A balance trainer's plate is steered by a lever that swings 15 degrees each way round a fixed bearing housing. Its plain bush is 140 mm outside and 8.5 mm long above its flange. Along the lever from the bush's axis, a 22 mm boss for the actuator is welded in at 190 mm and another for a link at 368 mm. The lever passes on 280 N m; the link pulls 50 mm above the lever's underside, with 760 N across the lever and, as it slants when the plate is tilted, up to 950 N along it and 285 N upward. A pulley of 105 mm radius turns 9.5 mm above the lever's underside, and a fixed collar on the housing, 148 mm across, lies 8.8 mm above it. A thin cable is held by push-in ties for 5 mm holes at 235 and 290 mm, 20 and 14 mm to one side. One per machine, 150 a year, indoors.

The pulley leaves 9.5 mm and the collar 8.8 mm, so the lever has to be a plate, and I choose 8 mm. The bush then stands 0.5 mm proud and meets the collar first, and the plate's thickness can't jam the swing.

The lever tapers from 116 mm at the bush to 38 mm at its tip. The bending moment in its plane is greatest at the actuator boss, 760 N × 178 mm = 135 N m, and falls off toward both ends; the wide end runs into the bush's rim. In its own plane it is hardly stressed. The high link matters more: 760 N × 46 mm twist the narrow end with 35 N m, about 40 MPa in a section of 45 × 8 mm. The link's slant also bends the plate flatwise: 950 N × 46 mm + 285 N × 226 mm = 108 N m at 142 mm from the axis, where 87.5 × 8 mm carry it with 116 MPa. A 40 mm wide slot there would leave 47.5 × 8 mm, and about 213 MPa. S235 yields at 235 MPa, which is too close, so the plate has no slot. The rim round the bore has to be wide too. Only the bush keeps the lever level: it bears on the collar 70 mm from its axis on the link's side, and on its flange 70 mm from it on the far side. The moment is 950 N × 46 mm + 285 N × 298 mm = 129 N m at the first and falls to nothing at the second. At 40 mm from the axis toward the link it is still 101 N m. A rim of 16 mm would carry that on 2 × 18.5 × 8 mm: about 256 MPa, which is over the yield point. The rim of 40 mm has 2 × 44.8 × 8 mm there, and 106 MPa. So S235 is enough, and it welds to the bosses.

A rim of 40 mm surrounds the 140.3 mm bore. The boss holes are 22.3 mm, so the bosses drop in and are welded. The plate stays whole between bore and actuator boss; a 68 × 40 mm slot would take out only 0.15 kg, and weaken it too much. The outline is laser cut; the two 5 mm tie holes are drilled in a jig, and the lever is powder coated.

The model, in FreeCAD:

```python
"""Swing lever."""

import FreeCAD as App
import Part
from FreeCAD import Vector

POST_D = 22
LEVER_L = 368
LEVER_PIN = 190
LEVER_T = 8
LEVER_BORE = 140
TIE_HOLE = 5
LEVER_TIES = [(235, -20), (290, -14)]


def rounded_outline(points, radius):
    """The lever's arm, with its far corners rounded."""
    wire = Part.makePolygon([Vector(x, y, 0) for x, y in points + points[:1]])
    arm = Part.Face(wire).extrude(Vector(0, 0, LEVER_T))
    corners = [
        e for e in arm.Edges
        if e.CenterOfMass.x > LEVER_L and abs(e.CenterOfMass.z - LEVER_T / 2) < 0.01
    ]
    return arm.makeFillet(radius, corners)


def pierce(d, places):
    """Cutters for through holes of diameter d."""
    return [Part.makeCylinder(d / 2, LEVER_T + 2, Vector(x, y, -1)) for x, y in places]


arm = rounded_outline([(0, -58), (LEVER_L + 20, -19), (LEVER_L + 20, 19), (0, 58)], 15)
rim = Part.makeCylinder(LEVER_BORE / 2 + 40, LEVER_T)  # the link's slant bends this rim flatwise
lever = arm.fuse(rim).removeSplitter()

holes = pierce(LEVER_BORE + 0.3, [(0, 0)])
holes += pierce(POST_D + 0.3, [(LEVER_PIN, 0), (LEVER_L, 0)])
holes += pierce(TIE_HOLE, LEVER_TIES)
lever = lever.cut(holes)

result = lever
Part.show(result)
```
